At the rear of an overhead gantry, a crossbeam on two columns carries the ends of two runways. It is made as two equal halves, welded end to end at the machine's centre plane. Design one half. Distances run from the centre plane; heights from the floor.

- Column axis at 2,900 mm. The beam's underside lies at height 4,140 mm, on a welded seat plate 360 mm square with ribs 12 mm thick at 160 mm either side of the column axis. Four M16 bolts pass the beam, 280 mm apart across it.
- Runway at 1,350 mm: its joint plate is welded to the beam's front face, 75 mm ahead of the column axes. The plate's lower edge is at height 4,380 mm.
- A knee brace supports the underside at 1,850 mm.
- Load: 11 kN down at the runway.
- Nothing may reach beyond 3,080 mm, end cap included.
- Indoors, painted. Two halves a year.

The front face and the column axis set the width: twice 75 mm is 150 mm. That leaves 65 mm from each side of the beam to the bolt axes. The height must pass 4,380 mm to give the joint plate something to weld to, so I take 300 mm, which overlaps the plate by 60 mm.

A 300 × 150 × 8 cold-formed tube in S355 is stiff enough. The load sits 500 mm inside the brace, so bending is 11 × 0.5 = 5.5 kNm, about 11 MPa, and the middle sags roughly 0.6 mm.

The length is 3,070 mm. That runs 170 mm past the column axis, enough to cover the outer ribs, and leaves 10 mm for an end cap.

The outer end is a plain square saw cut, which suits its cap. That would not do for the joint at the centre plane: the tube can be welded only from outside, and a square butt in an 8 mm wall would not fuse to the root. So the inner end has a 30° bevel all round, which leaves a root face of 1 mm and runs 4 mm along the outside of the tube. The root faces meet at the centre plane, so the length stays 3,070 mm, and the two halves make a 60° V that is welded right through. With no holes and no handed features, the same piece serves left and right.

The part in FreeCAD (millimetres):

```python
"""Rear beam. x runs outward from the centre plane; y points up, from the tube's axis at height 4290."""

import math
import FreeCAD as App
import Part
from FreeCAD import Vector

REAR_X = 2900
JIB_H, JIB_W = 300, 150
WALL = 8
OVERHANG = 170
LENGTH = REAR_X + OVERHANG  # two lengths, butt welded
WELD_BEVEL, ROOT_FACE = 30, 1  # all round the inner end; two halves make a 60 degree V, welded right through from outside


def profile(x, inset):
    """Outline of a cold-formed tube at x, set in from its outside."""
    y, z = JIB_H / 2 - inset, JIB_W / 2 - inset
    r = 2 * WALL - inset
    k = r * (1 - math.sqrt(0.5))
    corners = [
        (Vector(x, y, z - r), Vector(x, y - k, z - k), Vector(x, y - r, z)),
        (Vector(x, -y + r, z), Vector(x, -y + k, z - k), Vector(x, -y, z - r)),
        (Vector(x, -y, -z + r), Vector(x, -y + k, -z + k), Vector(x, -y + r, -z)),
        (Vector(x, y - r, -z), Vector(x, y - k, -z + k), Vector(x, y, -z + r)),
    ]
    edges = []
    for i, (start, middle, end) in enumerate(corners):
        edges.append(Part.Arc(start, middle, end).toShape())
        edges.append(Part.LineSegment(end, corners[(i + 1) % 4][0]).toShape())
    return Part.Wire(edges)


bevel = WALL - ROOT_FACE
bevel_length = bevel * math.tan(math.radians(WELD_BEVEL))

outside = Part.makeLoft([profile(0, bevel), profile(bevel_length, 0), profile(LENGTH, 0)], True, True)
inside = Part.Face(profile(0, WALL)).extrude(Vector(LENGTH, 0, 0))

result = outside.cut(inside)
Part.show(result)
```
